A container's long side has a door that lifts 27 mm and then folds outward and down. This is the door's lower frame member, which carries its pivots.

- Corner posts stand 1,409 mm apart. On each is a pivot housing that reaches 25.4 mm inward from the post.
- A round pin, 12 mm across and 70 mm long, starts 1.5 mm from each post and runs through the housing. It is attached along the member's outer face, level with its middle.
- The door can shift 1.5 mm endwise; the member must never touch a housing.
- Three uprights, 25.4 mm square, stand on it: one in the middle, the others 659 mm each way. A sheet lies against their inner faces and overlaps the member.
- Castings push it outward with 0.43 kN, spread along it.
- The door may be dropped open.
- Needed: 600 a year.

The pins decide the length. At 1,343 mm the rail ends 33 mm from each post. That leaves 7.6 mm to the housing, or 6.1 mm when the door has shifted, and 38.5 mm of each pin lies along the rail for its weld.

The section is 25.4 mm square mild-steel tube, as wide as the uprights, so the door's frame is flush on both faces. Its flat outer side gives the round pin a straight line of contact.

Between the pins the castings' push gives 0.43 × 1,343 / 8 = 72 Nm. On a modulus of about 1,660 mm³ that is 44 MPa. The 3 mm wall is therefore chosen less for bending than for the weld to a 12 mm bar, which would easily burn through thin tube, and for the jolt of a dropped door. Two square saw cuts make the part.

CAD program (OpenSCAD, mm):

```openscad
// Long door bottom rail.

$fn = 96;

LENGTH = 1524;
POST = 50.8;
SLEEVE = 63.5;
SLEEVE_WALL = 6;
SLEEVE_PLAY = (SLEEVE - POST) / 2 - SLEEVE_WALL; // the post is clamped to the sleeve's inboard walls to weld
POST_Y = (LENGTH - SLEEVE) / 2 - SLEEVE_PLAY;
LONG = 2 * POST_Y - POST;
TUBE_WALL = 3;
TUBE = 25.4;
TUBE_R = 4;
DOOR_INSET = 33;

module rounded_rect(w, h, r) {
    offset(r = r)
        square([w - 2 * r, h - 2 * r], center = true);
}

// A length of hollow section along x, centred on the origin.
module tube(length, w, h, wall, r) {
    rotate([90, 0, 90])
        linear_extrude(height = length, center = true)
            difference() {
                rounded_rect(w, h, r);
                rounded_rect(w - 2 * wall, h - 2 * wall, r - wall);
            }
}

length = LONG - 2 * DOOR_INSET;

tube(length, TUBE, TUBE, TUBE_WALL, TUBE_R);
```
